The upper half of a sampler's turret needs a removable cover over its moving syringe slide. Heights are from the seam, where it meets a lower cover with a round-fronted section 92 mm wide and 73.5 mm deep. Both sit in an aluminium profile that ends at 276 mm, where a 3 mm end plate closes its grooves. The grooves are 3.2 mm wide and 2.7 mm deep, one on each side, and face each other 92.6 mm apart. Inside, a slide up to 80 mm wide moves up to 18 mm in front of the grooves' rear faces, and its motor and leads, up to 60 mm wide, as far as 43 mm. It gets knocked in daily use and comes off for service; 800 are made a year.

Polycarbonate takes knocks without cracking, and moulding gives the round front, the closed top and the guide lips in one piece. At 800 a year that pays for a simple tool: the part is drawn from front to back and has no undercut.

Walls are 3 mm with 1 degree of draft on the sides. The hollow is 70.5 mm deep, so the moving parts keep about 27 mm to the front.

Lips 2.5 mm thick stand out 2.7 mm along both rear edges and slide down the grooves, so the cover needs no screws. They end at 274.5 mm, 1.5 mm under the end plate, which then locks the cover. A gap of 0.2 mm would be too little: when it gets 20 K warmer, the lips grow 0.25 mm more than the aluminium (274.5 x 0.000045 x 20), the lower cover grows about as much, and moulded lengths vary by some tenths. The end plate would then not seat. The 1.5 mm take up both covers' growth and leave 1 mm for the moulded lengths. The hood itself continues to 282 mm, where its top closes the hollow. Its top edge is rounded by 6 mm outside and 3 mm inside, which keeps the wall even. The bottom is open toward the lower cover. A fine groove runs round it near the top.

The part in FreeCAD (millimetres):

```python
"""Turret hood, lying on its back: y runs up the turret, with the seam at y = 874, and z runs from the rear edges to the front."""

import math

import FreeCAD as App
import Part
from FreeCAD import Vector

WALL, DRAFT = 3, 1  # mouldings
PROFILE_WALL = 3
SPINE_HALF = 52
SPINE_Z = (621, 1150)
HOOD_HALF, HOOD_FRONT, HOOD_RIM, HOOD_LIP = 46, -40, 33.5, 2.5
HOOD_SEAM, HOOD_Z = 874, (618, 1156)
HOOD_LINES = (1149,)
SEAM_W = 0.8
SEAM_DEEP = 0.4


def tan(degrees):
    return math.tan(math.radians(degrees))


def block(x, y, z):
    return Part.makeBox(x[1] - x[0], y[1] - y[0], z[1] - z[0], Vector(x[0], y[0], z[0]))


def hood_section(inset, span):
    """The drafted section with its two rounded front corners, extruded along y."""
    deep, half = HOOD_RIM - HOOD_FRONT - inset, HOOD_HALF - inset
    nose = half - (deep - half) * tan(DRAFT) - 0.85
    # the arc's centre, and its ends on the side and on the front
    cx = half - deep * tan(DRAFT) - nose * tan((90 - DRAFT) / 2)
    cz = deep - nose

    def on_arc(side, degrees):
        a = math.radians(degrees)
        return Vector(side * (cx + nose * math.cos(a)), span[0], cz + nose * math.sin(a))

    middle = (90 + DRAFT) / 2
    right, front_right = on_arc(1, DRAFT), on_arc(1, 90)
    left, front_left = on_arc(-1, DRAFT), on_arc(-1, 90)
    low_left, low_right = Vector(-half, span[0], 0), Vector(half, span[0], 0)
    wire = Part.Wire([
        Part.LineSegment(low_left, low_right).toShape(),
        Part.LineSegment(low_right, right).toShape(),
        Part.Arc(right, on_arc(1, middle), front_right).toShape(),
        Part.LineSegment(front_right, front_left).toShape(),
        Part.Arc(front_left, on_arc(-1, middle), left).toShape(),
        Part.LineSegment(left, low_left).toShape(),
    ])
    return Part.Face(wire).extrude(Vector(0, span[1] - span[0], 0))


def hood_seam(level):
    span = (level - SEAM_W / 2, level + SEAM_W / 2)
    return hood_section(-1, span).cut(hood_section(SEAM_DEEP, span))


def hood_body(inset, span, radius):
    """The turret's round-fronted section; radius: how far the upper end is rounded."""
    deep, half = HOOD_RIM - HOOD_FRONT - inset, HOOD_HALF - inset
    lean = deep * tan(DRAFT / 2)
    x = -half - 1
    side = Part.makePolygon([
        Vector(x, span[0], 0),
        Vector(x, span[1], 0),
        Vector(x, span[1] - lean, deep + 1),
        Vector(x, span[0] + lean, deep + 1),
        Vector(x, span[0], 0),
    ])
    body = hood_section(inset, span).common(Part.Face(side).extrude(Vector(2 * (half + 1), 0, 0)))
    end = max(body.Faces, key=lambda f: f.CenterOfMass.y)
    return body.makeFillet(radius, [e for e in end.Edges if e.CenterOfMass.z > 1])


def hood_lips(span):
    return [
        block(sorted((side * (HOOD_HALF - 2), side * (SPINE_HALF - PROFILE_WALL - 0.3))), span, (0, HOOD_LIP))
        for side in (-1, 1)
    ]


def turret_hood_outer():
    outer = hood_body(0, (HOOD_SEAM, HOOD_Z[1]), 6)
    for level in HOOD_LINES:
        outer = outer.cut(hood_seam(level))
    lips = hood_lips((HOOD_SEAM, SPINE_Z[1] - 1.5))  # both covers outgrow the profile when warm
    return outer.multiFuse(lips).removeSplitter()


def turret_hood_room():
    return hood_body(WALL, (HOOD_SEAM - 5, HOOD_Z[1] - WALL), 3)


outer = turret_hood_outer()
room = turret_hood_room()

result = outer.cut(room).removeSplitter()
Part.show(result)
```
